- Stands on the front end of a welding machine's horizontal arm and carries a second beam above it.
- Arm: tube, 100 mm wide with 5 mm walls, its top face the datum. Upper beam: tube, 100 mm wide with 6 mm walls, its underside 360 mm higher. A second post, 1.36 m further back, carries it too.
- A flat plate for the welding head closes the arm's front end and runs 120 mm up the post's front face. The head, 30 kg with its torch, hangs up to 0.5 m ahead of it.
- A sensor box goes on one side face, with two M4 screws at 52 and 188 mm above the datum.
- A 4.5 kg wire feeder stands on the beam, nearly above the post.
- All steelwork is joined for good and painted. 30 a year.

The head pulls with about 300 N × 0.5 m = 150 N m on the plate, and the post backs the plate's upper part. A square tube of 100 by 4 mm has a section modulus of about 45,000 mm³, so even the whole moment gives only 3.3 MPa. A much smaller tube would be strong enough.

I keep 100 mm because the arm and the beam are that wide. The post then stands flush with the arm's sides and end, the head plate lies flat on both, and the side walls of all three tubes stand in line. They don't quite touch, as the arm's and the beam's corners are rounded by 10 and 12 mm. That leaves a groove along each side, 2 to 3 mm open at the post's inner face, which the weld must fill.

It is S235 section, sawn to 360 mm, which sets the beam's height. Two M4 threads take the sensor box. The opposite wall has two 42 mm holes, which keep the tube from being sealed when its ends are welded. They have no other use. A single 6 mm hole would do that as well, and should replace them.

The model, in CadQuery:

```python
"""Front post. It stands on the arm at z = 0, and +X points to the welding head, so FRONT and BACK below are the post's two sides."""

import cadquery as cq

ARM_Z, ARM_H, ARM_W = 1540, 180, 100
TOP_BEAM_LOW = 1990
SENSOR_BOX_H, SENSOR_BOX_Z = 120, 120  # on the post's side face toward +Y
FRONT = cq.Plane((0, 0, 0), (1, 0, 0), (0, -1, 0))
BACK = cq.Plane((0, 0, 0), (-1, 0, 0), (0, 1, 0))


def box_tube(w, h, wall, long):
    """Cold-formed hollow section, EN 10219, along z."""
    outer = cq.Workplane("XY").rect(w, h).extrude(long).edges("|Z").fillet(2 * wall)
    inner = cq.Workplane("XY").rect(w - 2 * wall, h - 2 * wall).extrude(long).edges("|Z").fillet(wall)
    return outer.cut(inner)


def ears(h):
    return [(0, -h / 2 - 8), (0, h / 2 + 8)]


POST_LONG = TOP_BEAM_LOW - ARM_Z - ARM_H / 2


def make_front_post():
    front_holes = (
        cq.Workplane(FRONT)
        .workplane(offset=ARM_W / 2)
        .pushPoints([(0, 70), (0, POST_LONG - 75)])
        .circle(42 / 2)
        .extrude(-5)
    )
    sensor_holes = (
        cq.Workplane(BACK)
        .workplane(offset=ARM_W / 2)
        .center(0, SENSOR_BOX_Z)
        .pushPoints(ears(SENSOR_BOX_H))
        .circle(4 / 2)
        .extrude(-5)
    )
    return box_tube(ARM_W, ARM_W, 4, POST_LONG).cut(front_holes).cut(sensor_holes)


result = make_front_post()
```
